The last gear of a toy car's drive sits on the rear axle and turns it. It also has to be the axle's end stop on that side.

Datum: the outer face of the plywood frame plate, on the axle's line; distances run outward.
- Axle: smooth 2 mm steel wire in a 2.25 mm hole, 20 mm above the table. It has no flats. The stop face stands 0.3 mm off the plate.
- Driving pinion: 12 teeth, module 0.5, 20°, shift +0.3, backlash 0.15 mm. Its axis is 17.2 mm away, 0.2 more than the plain mesh. Its teeth run from 3.1 to 7.2 mm.
- At 7.2 mm a larger gear begins on the pinion's shaft. The axle and the pinion each float 0.3 mm either way.

The reduction here is 4.67 to 1. Starting torque is 5.2 mN m, the speed about 60 rpm, dry. Salt water may drip on it. Plan for 50,000 a year.

12 teeth x 4.67 gives 56. With a shift of -0.3 to match the pinion, the gear is 28.7 mm across its tips, and 5.6 mm of air is left above the table.

Acetal suits dry running and splashes, and moulding forms teeth, hub and bore together.

The toothed disc is 2 mm thick and stands at the outer end, from 3.8 to 5.8 mm. There it stays on the pinion's teeth at both ends of the float and keeps 0.8 mm from the larger gear at worst. Tooth load is small: 5.2 mN m at 14 mm is 0.37 N.

From the disc a 5 mm hub runs back to 0.3 mm from the plate. Its end is the axle's stop, so no separate collar is needed. The hub also makes the bore 5.5 mm long. Six crush ribs, 1.9 mm across, grip the plain wire; their hold at starting torque is to be tested. A 0.5 mm fillet joins hub and disc.

CAD program (build123d, mm):

```python
"""Axle gear: z = 0 is its outer face, 5.8 mm from the plate, and +Z runs in toward the plate."""

from functools import cache
from math import acos, cos, pi, radians, sin, tan
from build123d import *

PRESS_BORE, RIBS, FLUTE_D, FLUTE_DEPTH = 1.9, 6, 0.8, 0.2  # plastic bores, measured over their crush ribs
LEAD_IN, DRAFT, ROOT_R = 0.3, 1, 0.5
MODULE, PRESSURE_ANGLE, SHIFT, BACKLASH = 0.5, 20, 0.3, 0.15
DEDENDUM, TOOTH_ROOT = 1.4 * MODULE, 0.3 * MODULE
AXLE_TEETH = 56
AXLE_GEAR_T, AXLE_GEAR_L, GEAR_HUB_D = 2, 5.5, 5  # its hub is the rear axle's far collar
UP = (Align.CENTER, Align.CENTER, Align.MIN)


def polar(radius, angle):
    return radius * cos(angle), radius * sin(angle)


def bore(diameter, length, blind=False):
    """The room of a bore along Z, with a lead-in at each mouth; a blind one has its floor at z = 0."""
    r = diameter / 2
    foot = [(r, 0)] if blind else [(r + LEAD_IN, 0), (r, LEAD_IN)]
    with BuildPart() as room:
        with BuildSketch(Plane.XZ):
            Polygon((0, 0), *foot, (r, length - LEAD_IN), (r + LEAD_IN, length), (0, length), align=None)
        revolve(axis=Axis.Z)
    return room.part


def ribbed_bore(length, blind=False):
    """The room of a bore that grips a smooth shaft: its ribs crush, and the hub round them is hardly stretched."""
    with BuildPart() as room:
        add(bore(PRESS_BORE, length, blind))
        with PolarLocations(PRESS_BORE / 2 + FLUTE_DEPTH - FLUTE_D / 2, RIBS):
            Cylinder(FLUTE_D / 2, length, align=UP)
    return room.part


def toothed(teeth, shift, phase=0):
    """Outline of an involute spur gear, with a tooth on +X, or phase pitches past it."""
    angle, pitch_r = radians(PRESSURE_ANGLE), MODULE * teeth / 2
    base_r, tip_r, root_r = pitch_r * cos(angle), pitch_r + MODULE * (1 + shift), pitch_r - DEDENDUM + MODULE * shift
    thickness = MODULE * (pi / 2 + 2 * shift * tan(angle)) - BACKLASH / 2
    start_r = max(base_r, root_r + TOOTH_ROOT)
    radii = [start_r + (tip_r - start_r) * (k / 4) ** 1.5 for k in range(5)]
    rolls = [acos(base_r / r) for r in radii]
    flank = [(r, thickness / 2 / pitch_r + tan(angle) - angle - tan(roll) + roll) for r, roll in zip(radii, rolls)]
    pitch, foot, land = 2 * pi / teeth, flank[0][1], flank[-1][1]
    heel = foot + TOOTH_ROOT / root_r
    with BuildSketch() as outline:
        with BuildLine():
            for k in range(teeth):
                at = (k + phase) * pitch
                for side in (-1, 1):
                    Spline([polar(r, at + side * half) for r, half in flank])
                    Bezier(polar(start_r, at + side * foot), polar(root_r, at + side * foot), polar(root_r, at + side * heel))
                ThreePointArc(polar(tip_r, at - land), polar(tip_r, at), polar(tip_r, at + land))
                ThreePointArc(polar(root_r, at + heel), polar(root_r, at + pitch / 2), polar(root_r, at + pitch - heel))
        make_face()
    return outline.sketch


def rings(builder, z):
    """The circular edges of a piece about its axis at height z, the smallest first."""
    circles = builder.edges().filter_by(GeomType.CIRCLE)
    return ShapeList(e for e in circles if (e.arc_center - Vector(0, 0, z)).length < 0.001).sort_by(SortBy.RADIUS)


def boss(diameter, height):
    """A drafted boss on the XY plane."""
    with BuildPart() as cone:
        Cone(diameter / 2, diameter / 2 - height * tan(radians(DRAFT)), height, align=UP)
    return cone.part


@cache
def make_axle_gear():
    with BuildPart() as gear:
        extrude(toothed(AXLE_TEETH, -SHIFT), AXLE_GEAR_T, dir=(0, 0, 1))
        add(boss(GEAR_HUB_D, AXLE_GEAR_L))
        fillet(rings(gear, AXLE_GEAR_T)[0], ROOT_R)
        chamfer(rings(gear, AXLE_GEAR_L)[0], LEAD_IN)
        add(ribbed_bore(AXLE_GEAR_L), mode=Mode.SUBTRACT)
    return gear.part


result = make_axle_gear()
```
